To lower a jack, the operator backs this screw off a ball. Depths run inwards from the valve block's face.

- Ball: 8 mm, on a 5 mm seat, its outer side at 25.1 when shut. Oil at 460 bar pushes it outwards with 900 N.
- Bore: reamed 12 mm for the first 10 mm, then M10 x 1 down to 23, then 9 mm clear. Drain oil fills it; none may leak out. An 8.5 x 2 O-ring is available.
- Stop: a washer 17 mm across and 3 thick is fixed flat on the face, its centre 13 mm from the bore's axis. It must end the opening at two turns. Its screw's head stands 9 mm off the face.
- Key: the pump handle, a tube 22 x 14 mm with end slots 6 wide and 10 deep, turns a 4 mm cross pin.
- 3,000 a year.

The screw must press a hard ball, seal its own stem and never leave the block. It is turned from C45 and hardened where it meets the ball.

A 7 mm tip reaches through the clear bore, followed by the M10 x 1 thread, which is fine enough to lock itself under 900 N. The 11.9 mm stem carries the O-ring in an 8.8 mm groove, squeezed 20% in the 12 mm bore.

A neck, 8 mm across and 7 long, passes the stop washer. The washer's edge lies 4.5 mm from the axis: 0.5 clear of the neck, but 1.4 inside the stem. The neck's lower shoulder meets it after 2 mm, which is two turns.

The cross pin's hole is 43 mm from the tip, about 18 outside the face. With the pin at the bottom of its slots, the handle's end stops 9.9 mm off the face and clears the stop screw's head.

The part in OpenSCAD (millimetres):

```openscad
// Release screw. Its tip is on z = 0, 25.1 inside the block's face when shut, and z runs outwards.

$fn = 96;

SHELL_D = 80;
POINT = tan(31);
BALL = 8;
SEAT = 5;
CHAMBER = 9;
RELEASE_DEPTH = 31;
CROSS_PIN = [4, 28];

VALVE_THREAD = 10;
BALL_LIFT_OFF = sqrt(pow(BALL, 2) - pow(SEAT, 2)) / 2;  // from a seat's edge to its ball's centre
RELEASE_BALL = RELEASE_DEPTH + (CHAMBER - SEAT) / 2 * POINT - BALL_LIFT_OFF;
STEM = 12;
STEM_COLLAR = 16;
STEM_FACE = RELEASE_BALL - BALL / 2;
STEM_PIN = 43;
RELEASE_TURNS = 2;
STOP_WASHER = [6.4, 17, 3];
RELEASE_NECK = [8, STEM_FACE - RELEASE_TURNS, STEM_FACE + STOP_WASHER[2] + 2];
RELEASE_OUT = [
    [7, 0],
    [7, 5],
    [VALVE_THREAD, 6.5],
    [VALVE_THREAD, STEM_COLLAR],
    [STEM - 1.1, STEM_COLLAR],
    [STEM - 0.1, STEM_COLLAR + 1],
    [STEM - 0.1, STEM_PIN + 5],
    [STEM - 2.1, STEM_PIN + 6],
];
RELEASE_RELIEF = [8.5, STEM_COLLAR - 2, STEM_COLLAR];
RELEASE_GROOVE = [8.8, 18.5, 21.2];

grooves = [RELEASE_RELIEF, RELEASE_GROOVE, RELEASE_NECK];

points = [
    [0, RELEASE_OUT[0][1]],
    for (p = RELEASE_OUT) [p[0] / 2, p[1]],
    [0, RELEASE_OUT[len(RELEASE_OUT) - 1][1]],
];

module piece() {
    rotate_extrude()
        difference() {
            polygon(points);
            for (g = grooves)
                translate([g[0] / 2, g[1]])
                    square([(SHELL_D - g[0]) / 2, g[2] - g[1]]);
        }
}

module cross_hole() {
    translate([0, 0, STEM_PIN])
        rotate([90, 0, 0])
            cylinder(d = CROSS_PIN[0], h = STEM, center = true);
}

difference() {
    piece();
    cross_hole();
}
```
